Needed: the fixed wall between the wet and the dry side of a magnetically coupled thruster. One magnet ring runs dry outside it, another runs in water inside it.

- Datum: a shoulder in the aluminium barrel, plus toward the propeller. The barrel's bore is 43 from there on and 41 behind it.
- Dry magnets: 28 mm inside diameter, from -22 to -2. The screw head behind them ends at -28.8.
- Wet magnets: 22 mm outside diameter, same place, with 0.5 mm of end play either way.
- The thruster's nose enters this part with a 23.24 mm pilot down to +2, and bears on it at +12.
- Pressure: 0.3 MPa from the wet side. No leak is allowed.
- Both rings turn at up to 2,600 rpm, so the wall must not heat or brake in a changing field.
- The magnets' pull falls fast with the distance between the rings.
- Pool and sea water. Ten a year.

A metal wall would carry eddy currents and brake the coupling, so it has to be plastic. Acetal takes up little water and turns accurately to a thin wall.

Three millimetres lie between the rings. I give the wall 1.5 of them, which leaves 0.8 to the dry magnets and 0.7 to the wet ones. Hoop stress is 0.3 × 11.7 / 1.5 = 2.3 MPa. The closed end, 2 mm thick, sees 0.75 × 0.3 × (11.7/2)² = 7.7 MPa. Both are low for acetal.

The open end is a flange 12 long that fills the 43 mm bore, with a groove for an O-ring of 2 mm cord. Pressure pushes it against the shoulder with about 440 N, which its narrow contact ring carries at some 5 MPa. The nose traps it from the other side, so it needs no screws. Flange and bore are turned first, while the rod is stiff, and the thin wall last.

The model, in build123d:

```python
"""Shroud. z runs along the axis, plus toward the propeller; the barrel's shoulder, from which the brief measures, is at z = 64."""

from build123d import *

GLAND = {2: (1.6, 2.7, 0.6), 2.5: (2, 3.3, 0.8), 3.5: (2.8, 4.7, 1.2)}  # O-ring cord: depth under the bore, width of the groove, rise of the lead-in
FIT = 0.08
FRONT_BORE_R = 21.5
SHROUD_R, SHROUD_BORE_R, SHROUD_Z, SHROUD_SEAL = 13.2, 11.7, (37, 64, 76), 67


def half_section(*corners):
    """The half section (r, z) of a round piece; a third number chamfers that corner, or rounds it if negative."""
    with BuildSketch(Plane.XZ) as sketch:
        Polygon(*[c[:2] for c in corners], align=None)
        for r, z, *size in corners:
            if size:
                corner = sketch.vertices().sort_by_distance((r, z, 0))[0]
                chamfer(corner, size[0]) if size[0] > 0 else fillet(corner, -size[0])
    return sketch.sketch


def groove(bore_r, z, cord, depth=None):
    """The corners of an O-ring groove, from z upward, on a spigot that goes into that bore."""
    root, width = bore_r - (depth or GLAND[cord][0]), GLAND[cord][1]
    return [(bore_r - FIT, z), (root, z), (root, z + width), (bore_r - FIT, z + width)]


z0, z1, z2 = SHROUD_Z
with BuildPart() as shroud:
    revolve(half_section((0, z0), (SHROUD_R, z0, 0.6), (SHROUD_R, z1), (FRONT_BORE_R - FIT, z1, 0.3), *groove(FRONT_BORE_R, SHROUD_SEAL, 2), (FRONT_BORE_R - FIT, z2, 0.5),
                         (SHROUD_BORE_R, z2, 0.5), (SHROUD_BORE_R, z0 + 2), (0, z0 + 2)))

result = shroud.part
```
